- One jaw of a hinged clamp that wedges two vacuum flanges together. It is used twice per clamp, facing itself: 200,000 a year.
- Datum: flange axis; x along the split, y into the jaw. The facing jaw starts at y = -1.
- Flanges: 30 mm rims, 15° backs, 9.8 mm over the backs at the rim when seated, 10.9 mm before. Tubes 20 mm. Optional ring round the rims: 32.5 x 7 mm.
- Hinge pin at (24, 7.1): 3.5 x 16.5 mm, one end knurled to 3.65-3.73 mm. Link on it: 2.5 mm thick, end radius 4.75 mm.
- Same pin at (-24.5, 7.1) for a bolt: eye 9 mm, 5.7 mm wide; shank 5 mm, swings out toward -x.
- A 10 mm washer seats at y = 12.7 on the bolt's line.
- Bolt 2 kN, hinge 2.04 kN.
- 30 g at most; 0 to 150 °C, clean air.

In steel this shape would weigh about 65 g against the 30 g limit, and 200,000 a year pays for a die, so this is an A380 die casting. The die opens along y. Groove and both slots face the split and draw without slides, with 1° on the faces and link slot and 3° in the fork.

The groove has 15° flanks, 9.8 mm apart at 30 mm diameter. They bear over the middle 90° and flare toward the split, so the jaw passes over flanges still 10.9 mm thick. The floor, 32.6 mm in diameter, just clears the ring. The bore is 22 mm.

The fork's slot is 6 mm at the back for the 5 mm shank, and about 6.6 mm at the pin for the eye. Two pips, 8.6 mm apart, hold back a slack 10 mm washer. The pin holes are drilled 3.55 mm, so the shank slips and the knurl bites, and countersunk at both faces. The arch's back is 4.7 mm thick; at 2 kN the lips' edges yield locally, which needs a torque test.

CAD program (CadQuery, mm):

```python
"""Clamp half."""

from math import hypot, radians, sqrt, tan
import cadquery as cq

FLANGE_D, GROOVE_W, FLANK = 30, 9.8, 15
BORE_D, LIP_R = 22, 0.4
ROOT_D, ROOT_R = 32.6, 1.2
RELIEF_W, RELIEF_OFFSET, RELIEF_ARC, RAMP = 11.6, 3, 45, 20
RING_D, THICK, FACE_DRAFT = 42, 17, 1  # thickest at the split
GAP = 2  # between the halves when their grooves are concentric
EAR_X, HINGE_X, BOLT_X, FORK_X = 30.7, 24, -24.5, -32
SPLIT_Y, PIN_Y, LUG_Y = GAP / 2, 7.1, 12.7
END_LEAN, DRAFT = 0.4, 3
EAR_R, EDGE_R, CORNER_R = 6.2, 1.5, 1.5
FORK_BLEND_R, EAR_BLEND_R, SLOT_R = 2, 4, 0.8
FORK_SLOT, FORK_FLOOR_X = 6, -19.5
LINK_SLOT, LINK_DRAFT, LINK_FLOOR_X = 2.7, 1, 20  # nearly parallel, to keep the jaws in one plane
LINK_FLOOR_H, LINK_FOOT_X = 2.4, 4  # the floor stands upright at the back, then slants into the groove
PIP_D, PIP_H, PIP_X = 2, 1.4, -30.5
PIP_Z = 5.3
FORK_FOOT_X = FORK_FLOOR_X + LUG_Y * tan(radians(DRAFT))
PARTING_Y = LUG_Y - EAR_R
PRESS_HOLE, HOLE_MOUTH = 3.55, 3.9  # jig-drilled H10: the shank slips in, the knurl bites


def both_sides(points):
    """An outline from its upper side."""
    return [*points, *[(u, -v) for u, v in reversed(points)]]


def split_outline():
    """What lies behind the split face and the bore."""
    bore_x = sqrt((BORE_D / 2) ** 2 - SPLIT_Y**2)
    return (
        cq.Workplane("XY", origin=(0, 0, -THICK))
        .moveTo(-RING_D, SPLIT_Y)
        .lineTo(-bore_x, SPLIT_Y)
        .threePointArc((0, BORE_D / 2), (bore_x, SPLIT_Y))
        .lineTo(RING_D, SPLIT_Y)
        .lineTo(RING_D, SPLIT_Y + RING_D)
        .lineTo(-RING_D, SPLIT_Y + RING_D)
        .close()
        .extrude(2 * THICK)
        .edges("|Z")
        .filter(lambda e: abs(e.Center().x) < RING_D / 2)
        .fillet(CORNER_R)
    )


def face_z(y):
    """The height of the half's drafted face."""
    return THICK / 2 - (y - SPLIT_Y) * tan(radians(FACE_DRAFT))


def flank_z(width, r):
    """The height at this radius of flanks that stand this far apart at the flanges' outside diameter."""
    return width / 2 + (FLANGE_D / 2 - r) * tan(radians(FLANK))


def flanks(width):
    """What lies between two such flanks, all round."""
    side = [(-r, flank_z(width, r)) for r in (0, RING_D / 2)]
    return cq.Workplane("YZ").polyline(both_sides(side)).close().revolve(360, (0, 0), (0, 1))


def flank_relief():
    """The groove's flared end at the hinge, and its ramps up to the flanks that bear."""
    room = flanks(RELIEF_W).translate((0, -RELIEF_OFFSET, 0))
    size = 4 * RING_D
    for side in (1, -1):
        ramp = (
            cq.Location((0, 0, 0), (0, 0, 1), RELIEF_ARC)
            * cq.Location((0, 0, side * flank_z(GROOVE_W, 0)))
            * cq.Location((0, 0, 0), (0, 1, 0), side * FLANK)
            * cq.Location((0, 0, 0), (1, 0, 0), -side * RAMP)
        )
        keep = cq.Workplane("XY").box(size, size, size).translate((0, 0, -side * size / 2))
        room = room.intersect(cq.Workplane(obj=keep.val().moved(ramp)))
    return room


def groove():
    """The room for the flanges' rims."""
    relief = flank_relief()
    reliefs = relief.add(relief.rotate((0, 0, 0), (0, 1, 0), 180))
    root_r, inner_r = ROOT_D / 2, BORE_D / 2 - 2
    half_ring = (
        cq.Workplane("XY", origin=(0, 0, -THICK))
        .moveTo(inner_r, 0)
        .lineTo(root_r, 0)
        .threePointArc((0, root_r), (-root_r, 0))
        .lineTo(-inner_r, 0)
        .threePointArc((0, inner_r), (inner_r, 0))
        .close()
        .extrude(2 * THICK)
    )
    room = flanks(GROOVE_W).union(reliefs).intersect(half_ring)
    ramps = room.faces("%PLANE and (not |Y)")
    room = ramps.edges().sort(lambda e: e.Length())[-2 * ramps.size():].fillet(CORNER_R)
    root = room.faces("%CYLINDER").sort(lambda f: f.Area())[-1]
    return root.edges("not |Z").fillet(ROOT_R)


def slot(width, draft, *corners):
    """A slot of this outline, this wide at the lug's back and opening toward the split."""
    mouth = width + 2 * LUG_Y * tan(radians(draft))
    outline = (
        cq.Workplane("XY", origin=(0, 0, -THICK)).polyline(corners).close().extrude(2 * THICK)
    )
    return (
        cq.Workplane("YZ", origin=(-RING_D, 0, 0))
        .polyline(both_sides([(LUG_Y, width / 2), (0, mouth / 2)]))
        .close()
        .extrude(2 * RING_D)
        .intersect(outline)
        .edges("not #Y")
        .fillet(SLOT_R)
    )


def half_slots():
    """The fork's slot for the bolt and the ear's slot for the link."""
    fork = (FORK_X - 3, 0), (FORK_FOOT_X, 0), (FORK_FLOOR_X, LUG_Y), (FORK_X - 2, LUG_Y)
    knee = (LINK_FLOOR_X - LINK_FLOOR_H * tan(radians(DRAFT)), LUG_Y - LINK_FLOOR_H)
    ear = (LINK_FOOT_X, 0), (EAR_X + 3, 0), (EAR_X + 2, LUG_Y), (LINK_FLOOR_X, LUG_Y), knee
    return [slot(FORK_SLOT, DRAFT, *fork), slot(LINK_SLOT, LINK_DRAFT, *ear)]


def on_groove_mouth(edge):
    """Whether the edge is where the groove opens into the bore or the split face."""
    p = edge.positionAt(0.5)
    on_split = abs(p.y - SPLIT_Y) < 1e-4 and abs(p.x) < RING_D / 2
    in_bore = hypot(p.x, p.y) < BORE_D / 2 + 1
    return abs(p.z) < THICK / 2 - EDGE_R and (on_split or in_bore)


def half_blank():
    """The half as it is cast, round the flanges' axis."""
    tip_x, ear_centre_x, foot_y = FORK_X + END_LEAN, EAR_X - EAR_R, PARTING_Y - EAR_R
    ring_x = sqrt((RING_D / 2) ** 2 - LUG_Y**2)  # where the ring rises from the lugs
    blank = (
        cq.Workplane("XY", origin=(0, 0, -THICK))
        .moveTo(tip_x, foot_y)
        .lineTo(ear_centre_x, foot_y)
        .threePointArc((EAR_X, PARTING_Y), (ear_centre_x, LUG_Y))
        .lineTo(ring_x, LUG_Y)
        .threePointArc((0, RING_D / 2), (-ring_x, LUG_Y))
        .lineTo(tip_x, LUG_Y)
        .lineTo(FORK_X, PARTING_Y)
        .close()
        .extrude(2 * THICK)
        .edges(cq.selectors.NearestToPointSelector((-ring_x, LUG_Y, 0)))
        .fillet(FORK_BLEND_R)
        .edges(cq.selectors.NearestToPointSelector((ring_x, LUG_Y, 0)))
        .fillet(EAR_BLEND_R)
    )
    drafted = (
        cq.Workplane("YZ", origin=(-RING_D, 0, 0))
        .polyline(both_sides([(y, face_z(y)) for y in (RING_D, 0)]))
        .close()
        .extrude(2 * RING_D)
    )
    blank = blank.intersect(drafted).edges("not |Z").fillet(EDGE_R)
    blank = blank.intersect(split_outline()).cut(groove())
    blank = blank.edges().filter(on_groove_mouth).fillet(LIP_R)  # leads the rims into the groove
    for room in half_slots():
        blank = blank.cut(room)
    mouth = cq.selectors.BoxSelector(
        (FORK_X - 1, 0, -FORK_SLOT / 2 - 1), (FORK_X + 1, LUG_Y, FORK_SLOT / 2 + 1)
    )
    blank = blank.edges(mouth).fillet(CORNER_R)  # leads the bolt into the fork
    pips = (  # pips keep a slack washer on the fork
        cq.Workplane("ZX", origin=(0, LUG_Y - 0.5, 0))
        .pushPoints([(PIP_Z, PIP_X), (-PIP_Z, PIP_X)])
        .circle(PIP_D / 2)
        .extrude(PIP_H + 0.5, taper=DRAFT)
        .faces(">Y")
        .edges()
        .fillet(PIP_D / 3)
    )
    return blank.union(pips)


def press_hole():
    """A pin's hole, with a lead-in on both faces, as either may lie up in the press."""
    hole_r, mouth_r, top = PRESS_HOLE / 2, HOLE_MOUTH / 2, face_z(PIN_Y)
    side = [(0, THICK), (mouth_r, THICK), (mouth_r, top), (hole_r, top - (mouth_r - hole_r))]
    lower = [(r, -z) for r, z in reversed(side)]
    return cq.Workplane("XZ").polyline(side + lower).close().revolve(360, (0, 0), (0, 1))


half = half_blank()
for x in (HINGE_X, BOLT_X):
    half = half.cut(press_hole().translate((x, PIN_Y, 0)))

result = half
```
